We need the piece that hangs both wheel arms of a hotel delivery robot under its chassis plate and keeps the wheels parallel. The datum is the plate's underside, midway between the wheels.
- Pivots: two 11.95 mm pins along the way of travel, 32 mm left and right, 32 mm down. Each arm with its bushes is 118 mm long on its pin.
- Plate: M6 threads 32 mm left and right, 40 mm fore and aft. Two 8 mm dowels stand on the centre line, 40 mm fore and aft; their spacing varies by 0.12 mm.
- Two 6 mm motor leads come in from behind, side by side on the centre line, 21 mm down.
- Load per arm: 260 N vertical, 310 N along the pin, 480 N across each end.

Stay within 59 mm of the plate, for floor clearance. It works in dust and mop water. 2,000 a year.

Both pivots belong in one piece, so that their holes can be reamed in line in one jig. I bend it from 4 mm S235: a web under the plate and a flange down at each end. The flanges stand 118.8 mm apart inside, which leaves the arms 0.8 mm for the scatter of the bends.

Each flange ends in two legs, 30 mm wide, around the 12 mm holes. The gap between the legs is 34 mm wide and begins 17 mm below the plate, so the leads pass through. A 310 N thrust bends a leg over 15 mm: 4,650 N mm / 80 mm³ = 58 MPa, and the 480 N adds 12. The fold bears more: the lever up to the web is 30 mm, on 47 mm of width for each leg, so the thrust gives 9,300 N mm / 125 mm³ = 74 MPa and the 480 N adds 10. Against the steel's 235 MPa that is still little. The legs end 47 mm down.

Two round dowel holes would clash with the 0.12 mm scatter. The front hole is round and locates the piece. The rear one is a slot 10 mm long and 8.05 mm wide, milled, which only stops it turning. Four 6.6 mm holes take the M6 screws. Zinc plating keeps off rust; the fits are masked, which leaves them bare, so they get water-resistant grease at assembly.

CAD program (FreeCAD, mm):

```python
"""Clevis. Carries both pivots, so that the wheels run parallel; the hubs' leads pass between its eyes.

The origin lies on the floor, midway between the wheels: the plate's underside is at z = 84, and the front is towards -y.
"""

import FreeCAD as App
import Part
from FreeCAD import Vector

CHASSIS_Z = 84
THICK = 4
LEAD_IN = 0.5
PIVOT_X, PIVOT_Z, PIVOT_D = 32, 52, 12
ARM_W = 116
EYE_R = 15
CLEVIS_W = ARM_W + 2 * THICK + 2.8  # two bush flanges, and 0.8 for the bends' scatter
DOWEL_D, DOWELS = 8, [(0, -40), (0, 40)]
DOWEL_SLOT = (DOWEL_D + 2, DOWEL_D + 0.05)  # length, and width within 0.02, of the clevis's slot for the rear ISO 2338 dowel
CLEAR = {3: 3.4, 4: 4.5, 5: 5.5, 6: 6.6}
Y, Z = Vector(0, 1, 0), Vector(0, 0, 1)
SIDES = (1, -1)


def both(*points):
    """The points and their mirror images across the robot's middle."""
    return [(s * p[0], *p[1:]) for s in SIDES for p in points]


def grid(centre, across, along):
    return [(centre[0] + s * across / 2, centre[1] + t * along / 2) for s in SIDES for t in SIDES]


CLEVIS_SCREWS = grid((0, 0), 2 * PIVOT_X, 80)


def block(length, width, bottom, top, radius):
    """A block along x, with its two long top edges rounded."""
    box = Part.makeBox(length, width, top - bottom, Vector(-length / 2, -width / 2, bottom))
    edges = [e for e in box.Edges if abs(e.CenterOfMass.z - top) < 1e-4 and abs(e.CenterOfMass.x) < 1e-4]
    return box.makeFillet(radius, edges)


def edges_along_y(shape, z):
    """The edges along y at this height, of a shape that is centred on y = 0."""
    return [e for e in shape.Edges if abs(e.CenterOfMass.y) < 1e-4 and abs(e.CenterOfMass.z - z) < 1e-4]


def rod(point, way, d, length):
    return Part.makeCylinder(d / 2, length, point, way)


def holes(points, d, z, depth=6):
    return [rod(Vector(*p, z - depth), Z, d, 2 * depth) for p in points]


def lead_ins(points, d, y):
    """Chamfers at the mouths of holes along y through two walls, whose outer faces lie at y and -y."""
    return [Part.makeCone(d / 2 + LEAD_IN, d / 2 - LEAD_IN, 2 * LEAD_IN, Vector(p[0], s * y, p[1]), Y * -s) for p in points for s in SIDES]


def holes_y(points, d, y, depth=6):
    return [rod(Vector(p[0], y - depth, p[1]), Y, d, 2 * depth) for p in points]


def slot_y(centre, length, width, z, height):
    """A slot's solid, long in y, from z upwards."""
    r, a = width / 2, (length - width) / 2
    p = [Vector(centre[0] + u, centre[1] + v, z) for u, v in [(r, -a), (r, a), (0, a + r), (-r, a), (-r, -a), (0, -a - r)]]
    wire = Part.Wire([
        Part.LineSegment(p[0], p[1]).toShape(),
        Part.Arc(p[1], p[2], p[3]).toShape(),
        Part.LineSegment(p[3], p[4]).toShape(),
        Part.Arc(p[4], p[5], p[0]).toShape(),
    ])
    return Part.Face(wire).extrude(Z * height)


z, eyes = CHASSIS_Z - THICK / 2, both((PIVOT_X, PIVOT_Z))
inner, outer, low, high = PIVOT_X - EYE_R, PIVOT_X + EYE_R, PIVOT_Z - EYE_R, PIVOT_Z + EYE_R

# the folded sheet, with an inside radius of one thickness
sheet = block(120, CLEVIS_W, 30, CHASSIS_Z, 2 * THICK)
sheet = sheet.cut(block(140, CLEVIS_W - 2 * THICK, 20, CHASSIS_Z - THICK, THICK))

# the outline seen from the front
half = [(inner, high), (inner, low), (outer, low), (outer, 90)]
corners = half + [(-p[0], p[1]) for p in reversed(half)]
points = [Vector(p[0], -70, p[1]) for p in corners]
outline = Part.Face(Part.makePolygon(points + points[:1])).extrude(Y * 140)
outline = outline.makeFillet(14, edges_along_y(outline, low))
outline = outline.makeFillet(6, edges_along_y(outline, high))

part = sheet.common(outline)
part = part.cut(holes_y(eyes, PIVOT_D, 0, 70))
part = part.cut(lead_ins(eyes, PIVOT_D, CLEVIS_W / 2))
part = part.cut(holes(CLEVIS_SCREWS, CLEAR[6], z) + holes(DOWELS[:1], DOWEL_D, z))
# the front dowel places the clevis; the rear one only keeps it from turning
part = part.cut(slot_y(DOWELS[1], *DOWEL_SLOT, z - THICK, 2 * THICK))

result = part.removeSplitter()
Part.show(result)
```
